The equipment box of a search robot needs its floor and its rear wall. Origin: floor's underside, rear wall's outside, middle of the box.

The side walls stand 133.5 apart inside and are welded on. The front wall's outer face is at x 327. A 4 thick battery door hangs on it, and the foam in the door's back must press down on the floor. The lid's frame ends at z 136.5.

On the rear wall, as (y, z):
- Three antenna sockets, 6.35 thread: (-58, 125), (-43, 107), (43, 125)
- Radar head: M3 at (±30, 61), cable bush 8 at (0, 73)
- Radar cover: 2.9 screws from inside at (±48, 33) and (±48, 89)

The floor carries about 2.5 kg. Rain and dust stay out. Our tumbler takes 300 mm. 20 a year.

Floor and rear wall are one sheet of 5052, 1.9 thick, cut by laser and bent once with a 2 mm inside radius. That saves a weld across the box at its lowest rear edge, where water would collect. 5052 bends and welds well.

The sheet is 133.5 wide, so it fits between the side walls and is welded along both edges. The floor itself has no holes.

At the front it runs 4 beyond the wall, level with the door's face. This lip gives the door's foam something to land on.

All holes are in the rear wall and are cut with the outline: 6.5 for the antenna sockets, 3.4 for the screws of radar head and cover, 8 for the cable bush. The piece is 331 long, too long for the tumbler, so the lip gets a machined 0.3 chamfer along its upper and lower edges and round its two ends. It stands 4 clear of the walls, and edges left sharp from the laser could cut a hand that lifts the box there. The chamfer stops at the walls, so the welded edges stay square. The box is painted after welding.

CAD program (build123d, mm):

```python
"""Box floor. The floor's underside lies at z = 125 and the rear wall's outside at x = -295; y = 0 is the middle of the box."""

from functools import cache
from build123d import *

PLATE_T = 4.76
INNER = 62
OUTER = INNER + PLATE_T  # half the sheet's width
GASKET_GAP = 1
BOX_REAR, BOX_FRONT, BOX_BOTTOM, LID_TOP = -295, 32, 125, 264
SHEET, BEND_R, FLOOR_LIP = 1.9, 2, 4
SHEET_CHAMFER = 0.3  # on all free edges of the lip
LID_T = 1.52
BOX_TOP = LID_TOP - LID_T - GASKET_GAP
ANTENNAS = [(-58, 250, -3), (-43, 232, 6), (43, 250, -8)]  # y, z and the lean that each is set to
SMA_HOLE = 6.5
RADOME_Z = 186
RADOME_GRID = (96, 56)
RADAR_HEAD, RADAR_CABLE, RADAR_CABLE_D = (72, 52, 18), (0, 198), 8
UNIT_SCREW_IN = 6
CLEAR = {3: 3.4, 4: 4.5, 5: 5.5, 6: 6.6}
UP = (Align.CENTER, Align.CENTER, Align.MIN)


def grid(wide, high, x=0, y=0):
    """The four corners of a rectangle about x, y."""
    return [(x + i * wide / 2, y + j * high / 2) for i in (-1, 1) for j in (-1, 1)]


RADAR_SCREWS = [(side * (RADAR_HEAD[0] / 2 - UNIT_SCREW_IN), RADOME_Z) for side in (-1, 1)]
TO_FRONT = Plane.YZ


def on(plane, points):
    """Places on a plane, for holes and screws."""
    return [plane.location * Pos(*point) for point in points]


REAR_HOLES = [(SMA_HOLE, [(y, z) for y, z, _ in ANTENNAS]), (CLEAR[3], RADAR_SCREWS + grid(*RADOME_GRID, 0, RADOME_Z)), (RADAR_CABLE_D, [RADAR_CABLE])]


def bent_strip(corners, thickness, radius):
    """The section of a sheet that is bent at each corner, from the corners of its middle line."""
    with BuildSketch() as section:
        with BuildLine():
            FilletPolyline(*corners, radius=radius + thickness / 2)
        trace(line_width=thickness)
    return section.sketch


@cache
def make_box_floor():
    # Floor and rear wall in one; the floor runs on under the front wall as a lip
    x, z = BOX_REAR + SHEET / 2, BOX_BOTTOM + SHEET / 2
    with BuildPart() as floor:
        extrude(Plane.XZ * bent_strip([(x, BOX_TOP), (x, z), (BOX_FRONT, z)], SHEET, BEND_R), OUTER, both=True)
        with BuildPart() as lip:  # drawn by itself, so that its chamfers stop at the walls and the welded edges stay square
            with Locations((BOX_FRONT, 0, BOX_BOTTOM)):
                Box(FLOOR_LIP, 2 * OUTER, SHEET, align=(Align.MIN, Align.CENTER, Align.MIN))
            chamfer(lip.edges().filter_by(lambda edge: edge.center().X > BOX_FRONT + 1), SHEET_CHAMFER)
        for d, points in REAR_HOLES:
            with Locations(on(TO_FRONT.offset(BOX_REAR), points)):
                Cylinder(d / 2, SHEET, align=UP, mode=Mode.SUBTRACT)
    return floor.part


result = make_box_floor()
```
